- Slides on a fire nozzle to change its jet to fog. Datum: the nozzle body's front end, on the jet's axis, with the sleeve forward; stroke 20 back.
- Runs on two guide bands of 79.8 diameter and 10 wide, centred 111 and 12 behind the datum, with an O-ring 23 behind it.
- Water leaves the datum as a thin cone, 61° off the axis, at a radius of about 35.
- An actuator bracket, 24 wide, sits on top at 51 from the axis, from 17 to 68 behind the datum. Two M4 screws, 49 and 61 behind, enter by 6. Force 400 N.
- In front it takes a clamping ring of 112.2 bore, with three set screws 5 ahead of the datum.
- Heat and dirty water; 200 a year.

Two positions fix the bore. Forward, its 80 mm part reaches 18 past the body and bends the cone of water into a jet. Drawn back 20, it ends 2 behind the body, and the water flies on into the wider 92 mouth. There 24 slots, 6 wide and 6 deep, leave teeth that break it up. The bore is long enough to cover both bands throughout, with 2.5 mm spare at the rear band, beyond the chamfer, and 5 at the front one.

I turn it from 6061 tube and mill slots and flat. Hard anodising all over, bore included, gives the bands a surface that grit scores far less than bare aluminium, though quartz is still harder. Only the M4 holes are plugged for it: a coat of 0.05 would narrow their threads by about 0.1 and jam the screws.

The sleeve is 106 outside with a flat for the bracket. That leaves 11 of wall, so the M4 holes end blind, nearly 2 short of the bore. The 112 head has a groove 7 wide and 2 deep, in which the set screws hold the ring against being pulled off.

CAD program (build123d, mm):

```python
"""Nozzle sleeve. Forward it gathers the jet; drawn back it lets the teeth break it into fog. Its hard-anodised bore runs on two guide bands.

z runs along the jet and y is up; the brief's datum lies at z = 395.
"""

import math
from build123d import *

SLEEVE_SEAT = 80
SLEEVE_Z = 275
SLEEVE_END = 425
SLEEVE_D = 106
SLEEVE_HEAD = 112
SLEEVE_FLAT = 51
FOG_TEETH = 24
LUG_Z = 372
SLEEVE_LUG_SCREWS = (334, 346)
RING_Z = 388
RING_L = 24
PITCH = {3: 0.5, 4: 0.7, 5: 0.8, 6: 1, 8: 1.25, 10: 1.5, 12: 1.75, 16: 2}
HANGING = (Align.CENTER, Align.CENTER, Align.MAX)


def frame(origin, z_dir=(0, 0, 1), x_dir=None):
    return Plane(origin=origin, x_dir=x_dir, z_dir=z_dir).location


def path(corners, closed=False):
    """A wire through (point, size) pairs; a corner is rounded to a positive size and chamfered by a negative one."""
    runs = []
    for k, (point, size) in enumerate(corners):
        here = Vector(point)
        if not size:
            runs.append((here, None, here))
            continue
        back, ahead = ((Vector(corners[i % len(corners)][0]) - here).normalized() for i in (k - 1, k + 1))
        half = math.radians(back.get_angle(ahead)) / 2
        reach = size / math.tan(half) if size > 0 else -size
        crown = here + (back + ahead).normalized() * (size / math.sin(half) - size)
        runs.append((here + back * reach, crown if size > 0 else None, here + ahead * reach))
    edges = []
    for k, (start, crown, end) in enumerate(runs):
        if crown is not None:
            edges.append(Edge.make_three_point_arc(start, crown, end))
        elif (end - start).length > 1e-6:
            edges.append(Edge.make_line(start, end))
        following = runs[(k + 1) % len(runs)][0]
        if (closed or k + 1 < len(runs)) and (following - end).length > 1e-6:
            edges.append(Edge.make_line(end, following))
    return Wire(edges)


def outline(points):
    """A face that looks up, through corners (x, y) or (x, y, size)."""
    face = Face(path([(p[:2], p[2] if len(p) > 2 else 0) for p in points], closed=True))
    return face if face.normal_at().Z > 0 else -face


def section(points):
    """Half the section of a round piece, through corners (radius, z) or (radius, z, size)."""
    return Plane.XZ * outline(points)


def tap(diameter, depth, pitch=None):
    """A blind tapped hole down from each current location, with the tap drill's end below it."""
    pitch = pitch or PITCH[diameter]
    core, end = round(diameter - pitch + 0.04, 1) / 2, depth + 2 * pitch
    shape = section([(0, 0), (diameter / 2, 0), (diameter / 2, -depth), (core, -depth), (core, -end), (0, -end - core * math.tan(math.radians(20)))])
    add(Solid.revolve(shape, 360, Axis.Z), mode=Mode.SUBTRACT)


groove = RING_Z + RING_L / 2
with BuildPart() as sleeve:
    revolve(section([(SLEEVE_SEAT / 2, SLEEVE_Z, -1.5), (SLEEVE_D / 2, SLEEVE_Z, -3), (SLEEVE_D / 2, RING_Z - 2), (SLEEVE_HEAD / 2, RING_Z - 2, -0.5), (SLEEVE_HEAD / 2, groove - 3.5), (SLEEVE_HEAD / 2 - 2, groove - 3.5),
                     (SLEEVE_HEAD / 2 - 2, groove + 3.5), (SLEEVE_HEAD / 2, groove + 3.5), (SLEEVE_HEAD / 2, SLEEVE_END, -0.5), (46, SLEEVE_END), (46, SLEEVE_END - 7), (SLEEVE_SEAT / 2, SLEEVE_END - 12)]))
    with Locations((0, 0, SLEEVE_END)), PolarLocations(SLEEVE_HEAD / 2 - 5, FOG_TEETH):
        Box(16, 6, 6, align=HANGING, mode=Mode.SUBTRACT)
    with Locations((0, SLEEVE_FLAT, LUG_Z - 21)):
        Box(40, 10, 54, align=(Align.CENTER, Align.MIN, Align.CENTER), mode=Mode.SUBTRACT)
    with Locations(*[frame((0, SLEEVE_FLAT, z), (0, 1, 0)) for z in SLEEVE_LUG_SCREWS]):
        tap(4, 7.2)

result = sleeve.part
```
